- Closes a vacuum chamber from below and carries a stage that runs from -160 to 450 °C.
- Datum: the chamber's axis and flat underside; depths count downward.
- Chamber: well of 72 mm; four M4 threads on a 92 mm circle, at 45° to x and y.
- It hangs in a 104 mm hole.
- Stage tube: 23.94 mm outside, lower end at depth 34. Two 4 mm pipes run down inside it, 7.5 mm either side of the axis. The tube must touch nothing else.
- Heat shield: 66 mm outside, standing at depth 10 on three M2.5 screws on a 56 mm circle, one of them on +x.
- Vacuum box below: top at depth 33, with a 45 mm bore 3 mm deep. A 3 mm pin at x -23, y 19 reaches up to depth 18 and sets the box's angle.
- Tube and box joints are permanent and leak-tight.
- 1e-4 mbar inside. 60 a year.

One turned piece of 304 does the sealing, centring and carrying, so no extra joint can leak. A 71.9 mm pilot centres it in the well. The flange is 102 mm across, with a groove for a 75.87 × 2.62 mm O-ring. The groove is 2.05 mm deep and squeezes the cord by 22%. Air presses the flange upward with 0.101 × π/4 × 78.5² = 490 N, so the four M4 screws have little to carry.

The stage tube needs free length to keep heat out. I therefore seat it at the bottom of a long neck, 1.5 mm deep, in a 39 mm bore that leaves 7.5 mm round it. Below the seat a 22 mm passage lets both pipes through. A 67 mm recess takes the shield.

The neck is 44.94 mm outside, which leaves 0.06 mm for braze in the box. Seal face, pilot and bores are cut in one holding, so the stage stands square to the chamber.

The model, in FreeCAD:

```python
"""Head flange."""

import math

import FreeCAD as App
import Part
from FreeCAD import Vector

PITCH = {2: 0.4, 2.5: 0.45, 3: 0.5, 4: 0.7, 5: 0.8, 6: 1, 8: 1.25}
CLEAR = {2: 2.4, 2.5: 2.9, 3: 3.4, 4: 4.5, 6: 6.6}
DOWEL_SLIP = 3.03
LEAD_IN = 0.4  # chamfer of a spigot that enters a close bore
BRAZE_GAP = 0.06  # on diameter, between a turned end and its bored seat
THIN_CORD, THICK_CORD = 1.5, 2.62
GLAND = {THIN_CORD: (2.1, 1.15), THICK_CORD: (3.6, 2.05)}  # width and depth of a face seal's groove
WELL_D = 72
HEAD_SEAL = 75.87
HEAD_D, HEAD_T, HEAD_BOLT_R, HEAD_LEDGE_Z, HEAD_HUB_Z = 102, 11.5, 46, -10, -22
NECK_D, NECK_BORE, NECK_Z, NECK_PASSAGE = 45, 39, -36, 22
BOX_DOWEL_AT = (-23, 19)
BOX_DOWEL_IN = 5
SUPPORT_D = 24
SUPPORT_Z = -34
SUPPORT_LAP = 1.5
SHIELD_D = 66
SHIELD_SCREW_R = 28
Z = Vector(0, 0, 1)


def raised(places, height):
    return [place + Z * height for place in places]


def circle_of(radius, count, start=0):
    angles = [math.radians(start + 360 * k / count) for k in range(count)]
    return [Vector(radius * math.cos(a), radius * math.sin(a), 0) for a in angles]


SHIELD_SCREWS = circle_of(SHIELD_SCREW_R, 3)


def turned(*profile):
    """Revolves (radius, z) points about z."""
    points = [Vector(r, 0, z) for r, z in profile]
    section = Part.Face(Part.makePolygon(points + points[:1]))
    return section.revolve(Vector(0, 0, 0), Z, 360)


def drill(places, d, depth, normal=Z):
    """Holes that run from each place against normal."""
    return [Part.makeCylinder(d / 2, depth, place, normal * -1) for place in places]


def tap(places, d, depth, pitch=None):
    """Blind threads, drilled three pitches deeper."""
    pitch = pitch or PITCH[d]
    return drill(places, d, depth) + drill(places, d - pitch, depth + 3 * pitch)


def seal_groove(place, inside, cord):
    width, depth = GLAND[cord]
    outer = Part.makeCylinder(inside / 2 + width, depth, place, Z * -1)
    return outer.cut(Part.makeCylinder(inside / 2, depth, place, Z * -1))


HEAD_PILOT, HEAD_RECESS, HEAD_NECK = WELL_D / 2 - 0.05, SHIELD_D / 2 + 0.5, (NECK_D - BRAZE_GAP) / 2  # radii
HEAD_PROFILE = [(NECK_PASSAGE / 2, NECK_Z), (HEAD_NECK - LEAD_IN, NECK_Z), (HEAD_NECK, NECK_Z + LEAD_IN), (HEAD_NECK, HEAD_HUB_Z), (WELL_D / 2, HEAD_HUB_Z),
                (WELL_D / 2, -HEAD_T), (HEAD_D / 2, -HEAD_T), (HEAD_D / 2, 0), (HEAD_PILOT, 0), (HEAD_PILOT, 1.5), (HEAD_PILOT - 0.5, 2),
                (HEAD_RECESS, 2), (HEAD_RECESS, HEAD_LEDGE_Z), (NECK_BORE / 2, HEAD_LEDGE_Z), (NECK_BORE / 2, SUPPORT_Z + SUPPORT_LAP),
                (SUPPORT_D / 2, SUPPORT_Z + SUPPORT_LAP), (SUPPORT_D / 2, SUPPORT_Z), (NECK_PASSAGE / 2, SUPPORT_Z)]

flange = turned(*HEAD_PROFILE)
flange = flange.cut(seal_groove(Vector(0, 0, 0), HEAD_SEAL, THICK_CORD))
holes = drill(circle_of(HEAD_BOLT_R, 4, 45), CLEAR[4], HEAD_T)
holes += tap(raised(SHIELD_SCREWS, HEAD_LEDGE_Z), 2.5, 4.5)
holes += drill([Vector(*BOX_DOWEL_AT, HEAD_HUB_Z)], DOWEL_SLIP, BOX_DOWEL_IN, Z * -1)
for hole in holes:
    flange = flange.cut(hole)

result = flange.removeSplitter()
Part.show(result)
```
